Design one axle for all four wheels of a tracked robot; the rear two are driven. Distances are from the robot's centre plane, outward.

- Gearbox output: hollow hexagon, 19 mm across flats, from 111 to 132.5 mm
- Hull wall behind the front axles, which have no gearbox: its face is at 112 mm
- Two 6005 bearings (25 x 47 x 12): 138 to 150 and 170 to 182 mm
- Lip seal for a 30 mm shaft: 184.5 to 191.5 mm
- Wheel hub with a 22 mm hexagon bore: 196 to 262 mm
- A 6 mm linch pin keeps the hub on, so a wheel comes off by hand

The wheel's middle is at 220 mm. Worst loads there are 1,500 N upward, with shock, and 1,460 N of belt pull (730 N in each run, at the front wheels in reverse). The drive's peak is 90 N m. The axle must not move endwise. It runs wet and muddy and gets hosed. The yearly need is 200.

Everything lies on one line, so this is a turned part with milled hexagons. I use 303 stainless, because the outer end lives in mud and a coating would wear off under the seal and the hub.

A 30 mm collar from 182 to 196 mm does three jobs. The outer bearing stops against it, the seal runs on it, and the hub seats on its far side. A circlip groove inside the inner bearing holds the axle the other way.

Both hexagons are 0.06 mm under size, so they slide in. The end beyond the hub is 20 mm round with a 6.2 mm cross hole at 265.5 mm. At 265 mm the pin would lie right against the hub, with only 0.1 mm to spare, while the hub's length and the hole's place can each be 0.3 mm out, and then it wouldn't go in. At 265.5 mm it has 0.6 mm to spare, which covers both.

The combined wheel load of 2,090 N acts 44 mm outside the outer bearing's middle. That is 92 N m, or 60 N/mm² in the 25 mm section. The small hexagon sees about 70 N/mm² of shear at 90 N m. The front axles keep it unused, so there is only one part to stock. There its inner end faces the hull wall, and at 112 mm it would rub on it. So it ends at 113 mm, which leaves a gap of 1 mm; 19.5 mm of the hexagon still sit in the gearbox.

The model, in CadQuery:

```python
"""Axle."""

import math
import cadquery as cq

LINCH_AT = 265.5  # the hub ends at 262, and the pin needs room beside it
WHEEL_HEX = 22
DRIVE_HEX = 19
HEX_PLAY = 0.06
# (diameter, z), with the chamfers drawn in
AXLE = [
    (0, 113), (20.5, 113), (22.5, 114), (22.5, 133),
    (24, 133), (25, 133.5), (25, 136.7), (23.9, 136.7), (23.9, 138), (25, 138), (25, 182),
    (28, 182), (30, 183), (30, 195), (28, 196),
    (26, 196), (26, 261), (20, 261), (20, 272), (18, 273), (0, 273),
]


def hex_cutter(flats, z0, z1):
    """A disc with a hexagonal hole, which leaves a hexagon of the axle from z0 to z1."""
    return (
        cq.Workplane("XY", origin=(0, 0, z0))
        .circle(40 / 2)
        .polygon(6, flats / math.cos(math.radians(30)))
        .extrude(z1 - z0)
    )


axle = (
    cq.Workplane("XZ")
    .polyline([(d / 2, z) for d, z in AXLE])
    .close()
    .revolve(360, (0, 0), (0, 1))
)
linch_hole = cq.Workplane("XZ").center(0, LINCH_AT).circle(6.2 / 2).extrude(15, both=True)

result = (
    axle
    .cut(hex_cutter(WHEEL_HEX - HEX_PLAY, 196, 261))
    .cut(hex_cutter(DRIVE_HEX - HEX_PLAY, 113, 133))
    .cut(linch_hole)
)
```
